Carbon propellers crush under small screw heads. Please design what goes between the heads and the hub on a drone's lift motors.

The hub is 34 in diameter and 8 thick, with a centre hole of 10 and four holes of 3.2 on a 20 circle. Four M3 x 16 cap screws, heads 5.5 across, go through into threads 6.5 deep in the motor. Each is tightened to about 2 kN. The motor turns at up to 5,200 rpm, with 5 N m and 135 N of thrust at the peak.

Four are fitted to an aircraft, so 240 a year. They sit in the open, in rain, and come off when a propeller is changed.

Four bare heads bear on only 63 mm2 of carbon, so 8 kN would press it at about 127 MPa. A disc of 29 with its holes taken out bears on about 546 mm2 and brings that down to 15 MPa.

At 29 the disc stays inside the 34 hub and still leaves 1.75 beyond the screw heads. It is 3 thick. With the 8 of the hub, that leaves 5 of the screw's 16 in the motor's thread, inside the 6.5 available.

Its holes are 3.4, an ordinary clearance, and the centre is open at 10 like the hub.

It is cut by laser from 6061-T6, deburred so that no edge marks the carbon, and anodised for the rain. The disc is the same on both faces, so it can't be fitted the wrong way up.

The model, in CadQuery:

```python
"""Propeller plate."""

import cadquery as cq

CLEAR = {3: 3.4, 4: 4.5, 5: 5.5, 6: 6.6}  # ISO 273, medium
PROP_PCD = 20
PROP_PILOT = 10
PROP_PLATE_D = 29
PROP_PLATE_T = 3

result = (
    cq.Workplane("XY")
    .circle(PROP_PLATE_D / 2)
    .circle(PROP_PILOT / 2)
    .extrude(PROP_PLATE_T)
    .cut(
        cq.Workplane("XY")
        .polarArray(PROP_PCD / 2, 45, 360, 4)
        .circle(CLEAR[3] / 2)
        .extrude(PROP_PLATE_T)
    )
)
```
